We need the fixed half of a camera hinge at the nose of a quadcopter. Origin on the hinge axis, which runs crosswise (x); y points back, z up, in mm.

**Frame side.** It lies on a plate whose top is at z -5, from y 8 back, and under a second plate at z 5, from y 38.5 back. The plates' noses are 18 wide. M3 screws pass vertically at y 45 and 55. An M3 x 8 screw comes up through the 3 mm lower plate at y 13.

**Camera side.** A soft fork, 17.0 between its lugs, eyes of radius 6, is squeezed on by an M3 bolt with 250 N. Friction must hold 0.35 N m, even after the fork has relaxed by half. Tilted up 40°, the fork's flat roof comes down level at z 5 and must stop there; a shove then brings 6.6 N m. The camera's rear edge, radius 1.5 about (y 23.5, z 5.5), must pass.

A video lead needs tying down with a 2.5 cable tie. 200 a year.

The fork is soft, so this half has to be stiff. Nylon PA12, printed from powder, needs no tooling for 200 a year and no supports. It lies on its side, so the layers run round the bore and along the neck.

The barrel is 16.6 mm wide, so its ends clear the lugs by 0.2 mm a side. Eight round ribs on each end stand 0.5 mm proud and sink 0.3 mm into the lugs. At a grip of 0.6 they hold 2 x 250 x 0.6 x 0.0038 = 1.1 N m, and half of that still exceeds 0.35.

The neck, 16 x 10 mm, fills the gap between the plates, and its top is the tilt stop. A shallow scoop of radius 15 mm lets the camera's edge pass with 0.4 mm. It leaves 8.6 mm of height, and the shove stresses that to about 33 MPa. Printed PA12 breaks at about 48, so the neck holds, but with no height to spare.

The front screw gets a hole for a threaded insert, since nylon threads wear. A 4 x 2 mm slot takes the cable tie.

The model, in CadQuery:

```python
"""Hinge base. Lies between the noses of the bottom plates and carries the barrel of the hinge."""

import math

import cadquery as cq

INSERT_D = 4
INSERT_HOLE_L = 6
EDGE_BREAK, LEAD_IN = 0.3, 0.4
ARM_T = 10
TILT_MAX = 40
BARREL_W, BARREL_R, HINGE_BORE, SWING_GAP = 16.6, 5.5, 3.4, 0.4
FORK_FIT, RIB_BITE = 0.2, 0.3  # on each side: the barrel's ends clear the lugs, and its ribs sink into them
RIBS, RIB_R, RIB_L = 8, 0.7, 2
FORK_W = BARREL_W + 2 * FORK_FIT
BASE_W, BASE_L, BASE_SCREW_Y, BASE_BOLTS_Y, BASE_HOLE, SCOOP_R = 16, 60, 13, (45, 55), 3.5, 15
TIE_SLOT_L, TIE_SLOT_H, TIE_SLOT_Y = 4, 2, 34  # for a 2.5 cable tie round the video lead
CAMERA_H = 45
CAMERA_D = 24.6
CAMERA_EDGE = 1.5
CAGE_Z = 40.3
CAGE_FRONT = -11
CAGE_FACE_T = 2.4
CAMERA_Y = CAGE_FRONT + CAGE_FACE_T
CAMERA_BACK = CAMERA_Y + CAMERA_D


def leaned(y, z, angle):
    """A point of the head's side view, with the head tilted up by that angle."""
    a = math.radians(angle)
    return y * math.cos(a) + z * math.sin(a), z * math.cos(a) - y * math.sin(a)


half = ARM_T / 2
heel_y, heel_z = leaned(CAMERA_BACK - CAMERA_EDGE, CAGE_Z - CAMERA_H / 2 + CAMERA_EDGE, TILT_MAX)

# neck, with a shallow scoop for the camera's rear edge at full tilt and a slot for the cable tie
scoop = (
    cq.Workplane("YZ")
    .moveTo(heel_y, heel_z + SCOOP_R - CAMERA_EDGE - SWING_GAP)
    .circle(SCOOP_R)
    .extrude(BASE_W, both=True)
)
base = (
    cq.Workplane("YZ")
    .moveTo(BASE_L / 2, 0)
    .rect(BASE_L, ARM_T)
    .moveTo(TIE_SLOT_Y, 0)
    .slot2D(TIE_SLOT_L, TIE_SLOT_H)
    .extrude(BASE_W / 2, both=True)
    .cut(scoop)
    .faces("|X")
    .edges()
    .chamfer(LEAD_IN)
)

# barrel, with round ribs on both ends
barrel = (
    cq.Workplane("YZ")
    .circle(BARREL_R)
    .extrude(BARREL_W / 2, both=True)
    .faces("|X")
    .edges()
    .chamfer(LEAD_IN)
)
base = base.union(barrel)
rib_x = FORK_W / 2 + RIB_BITE - RIB_R
rib = cq.Solid.makeCylinder(RIB_R, RIB_L, cq.Vector(-RIB_L / 2, 0, 0), cq.Vector(1, 0, 0))
for side in ("YZ", "ZY"):
    ribs = (
        cq.Workplane(side)
        .workplane(offset=rib_x)
        .polarArray(BARREL_R - RIB_R - RIB_L / 2, 0, 360, RIBS)
        .eachpoint(lambda loc: rib.moved(loc), useLocalCoordinates=True)
    )
    base = base.union(ribs)
for side in ("YZ", "ZY"):
    base = (
        base.copyWorkplane(cq.Workplane(side).workplane(offset=BARREL_W / 2))
        .pushPoints([(0, 0)])
        .cskHole(HINGE_BORE, HINGE_BORE + 2 * LEAD_IN, 90, depth=BARREL_W / 2)
    )

base = (
    base.copyWorkplane(cq.Workplane("XY", origin=(0, 0, half)))
    .pushPoints([(0, y) for y in BASE_BOLTS_Y])
    .cskHole(BASE_HOLE, BASE_HOLE + 2 * LEAD_IN, 90)
)
base = (
    base.copyWorkplane(cq.Workplane("YX", origin=(0, BASE_SCREW_Y, -half)))
    .pushPoints([(0, 0)])
    .cskHole(INSERT_D, INSERT_D + 2 * EDGE_BREAK, 90, depth=INSERT_HOLE_L)
)

result = base
```
